- Purpose: cover a small signal lamp in a robot's end panel and spread the light of its LEDs evenly.
- Panel: painted steel, 1.5 mm thick, with a slot 24 x 7.5 mm with round ends. Datum is the panel's outer face, at the slot's centre.
- Behind the lens: a circuit board 28.4 x 11.9 mm with round ends, 1 mm thick. Its LEDs stand up to 1.5 mm high and must not be touched.
- No screws may show from outside.
- Dripping water, sun, -20 to 50 °C, and the odd knock from a shoe.
- Five go into each robot, 1,000 a year.

At 1,000 a year a small mould pays, so the lens is injection moulded. Opal polycarbonate spreads the light and stands knocks in the cold. It must be a UV-stabilised grade, since plain polycarbonate yellows and turns brittle in the sun.

- A plug, 23.4 × 6.9 mm at its foot, fills the slot with at least 0.3 mm of room all round for paint and tolerance. It stands 0.3 mm proud of the panel.
- Behind the panel a flange reaches 2.2 mm past the slot on every side. It is bonded to the steel, so nothing shows and the joint keeps drips out. A knock from outside pushes the flange away from the steel and pulls on the bond, which is the part's limit.
- A pocket 1.9 mm deep in the back clears the 1.5 mm LEDs. The rim round it is 1.6 mm wide, and the board is bonded on it.
- About 3.1 mm of opal material stays in front of the LEDs to blur the single points.
- Plug, flange and pocket all widen toward the back by 1°, to leave a simple two-plate mould. Straight sides on the plug would drag over their 1.8 mm; the 1° takes 0.03 mm off each side at the front. The gate sits on the flange's side, where the panel hides it.

The model, in CadQuery:

```python
"""Lamp lens."""

import cadquery as cq

SHEET = 1.5
LAMP = (24, 7.5)
LENS_RIM = 2.2
LENS_DEPTH = 3.2
LENS_POCKET = 1.9
LENS_PROUD = 0.3
LENS_DRAFT = 1


def lens_pocket(length, width, draft):
    return (
        cq.Workplane("XY", origin=(0, 0, -SHEET - LENS_DEPTH))
        .slot2D(length + 1.2, width + 1.2)
        .extrude(LENS_POCKET, taper=draft)
    )


def lens(length, width, draft):
    """z = 0 is the panel's outer face; the flange is bonded behind the panel, and the LEDs stand in the pocket."""
    window = (
        cq.Workplane("XY", origin=(0, 0, -SHEET))
        .slot2D(length - 0.6, width - 0.6)
        .extrude(SHEET + LENS_PROUD, taper=draft)
    )
    flange = (
        cq.Workplane("XY", origin=(0, 0, -SHEET))
        .slot2D(length + 2 * LENS_RIM, width + 2 * LENS_RIM)
        .extrude(-LENS_DEPTH, taper=-draft)
    )
    return window.union(flange).cut(lens_pocket(length, width, draft))


result = lens(*LAMP, LENS_DRAFT)
```
